Above the top door of each cubicle a strip of the frame stays open, and the head sill shows. Please design the trim that covers both; with three cubicles in a line-up, it's 600 a year.

The cubicle is 800 mm wide and 2,200 high. The door below ends at 2,133.5 mm and its face stands 18 mm before the frame; the trim should be flush with it and leave a gap of 2.5 mm. The sill's front is the frame's face, from 2,158.5 to 2,198.5 mm. It has 7 mm holes 100 and 700 mm from the cubicle's side, at 2,178.5 mm, for M6 fixings whose nuts are turned from behind.

Operators look straight at this piece, so no fixing may show. It carries no load. The room is clean and dry.

What the operator sees is a plain red strip, 790 x 64 mm. Behind it the sheet is folded back 18 mm on all four sides, so the header stands on the posts while the front is level with the door. The front also covers the 22.5 mm high opening under the sill.

A shallow pan like this is stiff in 1.52 mm steel, and it carries nothing. It is laser-cut and folded: four straight bends need no special tool for 600 a year. The flanges meet with 0.25 mm between them, so the corners need no welding; from the front, a bend relief 3 mm square shows at each.

There are no holes. Spacer studs are welded to the inside of the front, so no screw shows, and the nuts go on behind the sill. Powder coating follows the welding and covers its marks. At 790 mm the header leaves 5 mm to each side of its cubicle.

The model, in build123d:

```python
"""Header. x runs from the cubicle's left side, y from the frame's face to the rear, z from the cubicle's top, 2,200 mm above the floor."""

import math
from build123d import *

WIDTH = 800
PANEL_T = 1.52
FACE = -18
HEADER_H, HEADER_MARGIN = 64, 5
ADD = Mode.ADD
WAYS = {"X": (1, 0, 0), "Y": (0, 1, 0), "Z": (0, 0, 1)}


def plane(axis, at):
    return {"X": Plane.YZ.offset(at), "Y": Plane.XZ.offset(-at), "Z": Plane.XY.offset(at)}[axis]


def prism(sketch, axis, start, end, mode=ADD, draft=0):
    """Extrudes a sketch along an axis; with draft it narrows toward the end."""
    way = Vector(WAYS[axis]) * math.copysign(1, end - start)
    faces = [face if face.normal_at().dot(way) > 0 else -face for face in (plane(axis, start) * sketch).faces()]
    extrude(faces, amount=abs(end - start), dir=way, taper=draft, mode=mode)


def folded(points, t, radius=None):
    """The section of a folded sheet: one face follows the points, the metal lies to their left; the inside radius is one thickness unless given."""
    radius, corners = radius or t, [Vector(*p) for p in points]
    ways = [(b - a).normalized() for a, b in zip(corners, corners[1:])]
    lefts = [Vector(-way.Y, way.X) for way in ways]
    with BuildSketch() as sketch:
        with BuildLine():
            for side in (0, t):
                last = corners[0] + lefts[0] * side
                for corner, before, after, left, next_left in zip(corners[1:], ways, ways[1:], lefts, lefts[1:]):
                    turn = math.atan2(before.cross(after).Z, before.dot(after))
                    reach = radius + t if turn > 0 else -radius
                    centre = corner - before * (reach * math.tan(turn / 2)) + left * reach
                    arc = [centre - n * (reach - side) for n in (left, (left + next_left).normalized(), next_left)]
                    if (arc[0] - last).length > 1e-6:
                        Line(last, arc[0])
                    ThreePointArc(*arc)
                    last = arc[2]
                Line(last, corners[-1] + lefts[-1] * side)
            for k in (0, -1):
                Line(corners[k], corners[k] + lefts[k] * t)
        make_face()
    return sketch.sketch


def block(xs, ys, zs, mode=ADD):
    with Locations(tuple(sum(span) / 2 for span in (xs, ys, zs))):
        Box(*(abs(b - a) for a, b in (xs, ys, zs)), mode=mode)


def pan(xs, zs, t, left=0, right=0, ends=0):
    """A front panel folded back on four sides, each flange to its own y, with closed corners."""
    (x0, x1), (z0, z1), bend, corner = xs, zs, 2 * t, t + 0.25
    prism(folded([(x0, left), (x0, FACE), (x1, FACE), (x1, right)], t), "Z", z0 + bend, z1 - bend)
    prism(folded([(ends, z1), (FACE, z1), (FACE, z0), (ends, z0)], t), "X", x0 + bend, x1 - bend)
    block((x0, x0 + t), (FACE + bend, left), zs)
    block((x1 - t, x1), (FACE + bend, right), zs)
    for flange in ((z0, z0 + t), (z1 - t, z1)):
        block((x0 + corner, x1 - corner), (FACE + bend, ends), flange)


with BuildPart() as header:
    pan((HEADER_MARGIN, WIDTH - HEADER_MARGIN), (-HEADER_H, 0), PANEL_T)

result = header.part
```
